Three cameras on an outdoor survey robot, thirty a year in all, each need a housing that protects the camera and is itself held by a clamp. The clamp has a 40 mm bore and is 20 mm wide, with its middle between 40 and 62 mm behind the window's front face, depending on the camera's place. Inside go a glass window 35.8 mm across and 3 mm thick, directly behind it a camera module of the same diameter, 97 mm long, and then a rear closure that enters 8 mm; the view must stay free to 55° from the axis at the glass, and the housing meets rain, rinsing and knocks.

The clamp wants a round 40 mm outside and the camera a round inside, so this is a turned tube. A 36 mm bore takes window, module and closure from behind, one after the other. Their lengths add up to 3 + 97 + 8 = 108 mm, which is the bore's depth.

That leaves a wall of only 2 mm under the clamp. I choose stainless steel 304, which stands the squeeze and needs no coating that the clamp would rub through.

At the front the bore steps down to 28 mm. The step gives the window a shoulder to be glued against, so a knock from outside can't reach the glass's edge. The lip stands 8 mm ahead of the glass as a small hood, and from the glass's middle the view is free to atan(14 / 8) = 60°. The front edge is coned from 40 to 35 mm. The whole shell is 116 mm long.

The model, in build123d:

```python
"""Camera shell. The camera looks toward +z; z = 0 lies 40 mm behind the window's front face."""

from math import radians, sin, tan
from build123d import *

EDGE = 0.5  # lead-in chamfer
Z = Vector(0, 0, 1)
HERE = Location()


def spot(at, point=(0, 0, 0)):
    return (at * Pos(Vector(point))).position


def way(at, direction):
    return spot(at, direction) - at.position


def outline(*corners):
    """A face through corners (x, y) or (x, y, radius)."""
    if sum(a[0] * b[1] - a[1] * b[0] for a, b in zip(corners, corners[1:] + corners[:1])) < 0:
        corners = corners[::-1]
    points, turns = [Vector(*c[:2]) for c in corners], []
    for k, (p, c) in enumerate(zip(points, corners)):
        u, v = (points[k - 1] - p).normalized(), (points[(k + 1) % len(points)] - p).normalized()
        r, half = c[2] if len(c) > 2 else 0, radians(u.get_angle(v)) / 2
        turns.append((p + u * r / tan(half), p + (u + v).normalized() * (r / sin(half) - r), p + v * r / tan(half)) if r else (p,))
    edges = []
    for turn, following in zip(turns, turns[1:] + turns[:1]):
        if len(turn) == 3:
            edges.append(Edge.make_three_point_arc(*turn))
        if (turn[-1] - following[0]).length > 1e-6:
            edges.append(Edge.make_line(turn[-1], following[0]))
    return Face(Wire(edges))


def stepped(z, rows):
    """Corners (radius, z) of rows (diameter, up to z) and cones (diameter, diameter, up to z)."""
    points = []
    for row in rows:
        points += [p for p in ((row[0] / 2, z), (row[-2] / 2, row[-1])) if p not in points[-1:]]
        z = row[-1]
    return points


def broken(points, edge, side):
    """Chamfers the square corners that turn to the left (side 1) or to the right (side -1)."""
    points, out = [Vector(*p) for p in points], []
    for k, p in enumerate(points):
        u, v = p - points[k - 1], points[(k + 1) % len(points)] - p
        if p.X > 0 and side * u.normalized().cross(v.normalized()).Z > 0.999 and min(u.length, v.length) > 2.3 * edge > 0:
            out += [p - u.normalized() * edge, p + v.normalized() * edge]
        else:
            out.append(p)
    return Plane.XZ * outline(*[(p.X, p.Y) for p in out])


def section(z, outside, inside=(), edge=EDGE):
    """Half the section of a turned piece that starts at z, with its edges broken."""
    return broken(stepped(z, outside) + stepped(z, inside or [(0, outside[-1][-1])])[::-1], edge, 1)


def turn(sketch, at=HERE, mode=Mode.ADD):
    revolve(at * sketch, Axis(at.position, way(at, Z)), mode=mode)


OPTIC_D = 40
CAMERA_Z = (-68, 48)

with BuildPart() as part:
    turn(section(CAMERA_Z[0], [(OPTIC_D, CAMERA_Z[1] - 4), (OPTIC_D, OPTIC_D - 5, CAMERA_Z[1])], [(36, CAMERA_Z[1] - 8), (28, CAMERA_Z[1])]))

result = part.part
```
